Two of these hold a robot vacuum's front bumper forward, one on each side, 29° from straight ahead. Radii are from the robot's centre and heights from the floor.

- Fixing: a boss with its top at 37 mm and a hole for a 2.6 mm thread-forming screw at a radius of 140.4 mm.
- Behind the spring stands a round wall of 146.5 mm radius. It is as high as the boss, and narrows to 146.2 mm at its top. The shell above it has a gap 10 mm wide for the spring's fixing.
- In front is the bumper's inner face, at a radius of 154.8 mm. A bump moves it 3.5 mm toward the wall here.
- Screw bosses below and switch levers above leave heights of 27 to 37 mm for the part that moves.
- Force at full travel: 1 to 2 N from each spring, more than the resting force.
- It sees many thousands of bumps, in damp dust. Yearly need: 400,000.

A soft spring in a gap of 8 mm calls for a long, thin leaf. Hard 301 strip, 0.3 mm thick, resists damp, and 400,000 a year suit a stamping tool that blanks and bends.

Two wings, 34 mm long and 6 mm high, spread from a middle tab. They are straight while the wall curves away, so they find room behind them. Each is set 4° forward, which brings its tip 2.4 mm out, onto the bumper.

A wing bends from the tab's edge, 2 mm before its own root, so L is 36 mm. One wing's rate is 3EI/L³ = 3 × 190,000 × 0.0135 / 36³ = 0.165 N/mm. Two wings at 3.5 mm add 1.2 N. The stress from that travel is 3Etd/2L² = 3 × 190,000 × 0.3 × 3.5 / (2 × 36²) = 230 MPa, low for hard 301.

The tab is 8 mm wide, so it passes the 10 mm gap. It bends back over the boss at an inner radius of 1.2 mm, four times the thickness, and takes one screw.

CAD program (CadQuery, mm):

```python
"""Bumper spring. Two wings on a tab."""

import math
import cadquery as cq


def polar(r, angle, at=(0, 0)):
    return (at[0] + r * math.cos(math.radians(angle)), at[1] + r * math.sin(math.radians(angle)))


SCREW = dict(boss=5.2, pilot=2.05, clear=2.9)  # thread-forming 2.6
HULL_TOP = 37
LEAF_R = 147.3
LEAF_BOSS_R = 141
LEAF_T, LEAF_Z, LEAF_H, LEAF_ROOT, LEAF_WING, LEAF_SET = 0.3, 28, 6, 6, 34, 4
LEAF_TAB = 8
LEAF_FOOT = 137.5
LEAF_BEND_R = 1.2


x, tip = -LEAF_R, polar(LEAF_WING, 90 + LEAF_SET, (-LEAF_R, LEAF_ROOT))
face = [(tip[0], -tip[1]), (x, -LEAF_ROOT), (x, LEAF_ROOT), tip]
top, r = HULL_TOP + LEAF_T, LEAF_BEND_R

wings = (
    cq.Workplane("XY", origin=(0, 0, LEAF_Z))
    .polyline(face + [(a - LEAF_T, b) for a, b in face[::-1]])
    .close()
    .extrude(LEAF_H)
)
tab = (
    cq.Workplane("XZ")
    .moveTo(x - LEAF_T, LEAF_Z + 1)
    .lineTo(x, LEAF_Z + 1)
    .lineTo(x, HULL_TOP - r)
    .tangentArcPoint((r, r))
    .lineTo(-LEAF_FOOT, HULL_TOP)
    .lineTo(-LEAF_FOOT, top)
    .lineTo(x + r, top)
    .tangentArcPoint((-r - LEAF_T, -r - LEAF_T))
    .close()
    .extrude(LEAF_TAB / 2, both=True)
)
hole = (
    cq.Workplane("XY", origin=(0, 0, 30))
    .center(0.6 - LEAF_BOSS_R, 0)
    .circle(SCREW["clear"] / 2)
    .extrude(10)
)

result = wings.union(tab).cut(hole)
```
